A cable chain feeds a moving shuttle, and its lower run needs something to lie in. Lengths here are from the tray's middle.

The chain is 40 mm wide and 26 mm high. It rolls out along the tray from -710 to +710 mm and must not wander sideways. Its fixed foot is screwed down from above with two M5 screws at +670 mm, 11 mm to each side of the centre line. Once the track is built, nobody can hold a nut below.

The tray lies on two cross-tubes, 60 mm wide. One is centred at +520 mm, the other at -680 or -470 mm, depending on the track. Chain and cables weigh 30 N per metre. Coal dust will collect here. We make 60 a year.

A stock steel channel does the whole job: its back carries the chain and its sides guide it. At 50 mm wide with 2 mm walls it is 46 mm inside, so the chain has 3 mm of play on each side. The sides are 20 mm high, and the chain stands a little above them.

It is sawn to 1,420 mm and welded to the cross-tubes. The longest free span is 1,140 mm. Under the chain and its own weight, 43 N/m together, it sags about 0.7 mm, which the chain won't notice.

Two 6.4 mm holes at the end take M5 clinch nuts, pressed in from below before the tray is welded in place. The chain's foot can then be screwed down from above. Powder coating protects it under the dust.

CAD program (OpenSCAD, mm):

```openscad
// Chain tray.

$fn = 96;

SIDES = [-1, 1];
SHEET = 2;
CLINCH_5 = 6.4;  // holes for clinch nuts in sheet
DRAG_X = -62;
DRAG_FIXED = 130;
DRAG_LINK = 40;
DRAG_SCREWS = [for (s = SIDES) [DRAG_X + s * 11, DRAG_LINK / 2]];
TRAY_L = 1420;
TRAY_Y = -520;
TRAY_W = 50;
TRAY_H = 20;
eps = 0.01;

// A cold-formed U along x, with its back on z = 0.
module channel(length, width, height, wall) {
    difference() {
        translate([-length / 2, -width / 2, 0])
            cube([length, width, height]);  // its corners are drawn sharp
        translate([-length / 2 - eps, wall - width / 2, wall])
            cube([length + 2 * eps, width - 2 * wall, height - wall + eps]);
    }
}

module holes(d, points, depth) {
    for (point = points)
        translate([point[0], point[1], -eps])
            cylinder(d = d, h = depth + 2 * eps);
}

TRAY_NUTS = [for (p = DRAG_SCREWS) [DRAG_FIXED + p[1] - TRAY_Y, p[0] - DRAG_X]];

difference() {
    channel(TRAY_L, TRAY_W, TRAY_H, SHEET);
    holes(CLINCH_5, TRAY_NUTS, SHEET);
}
```
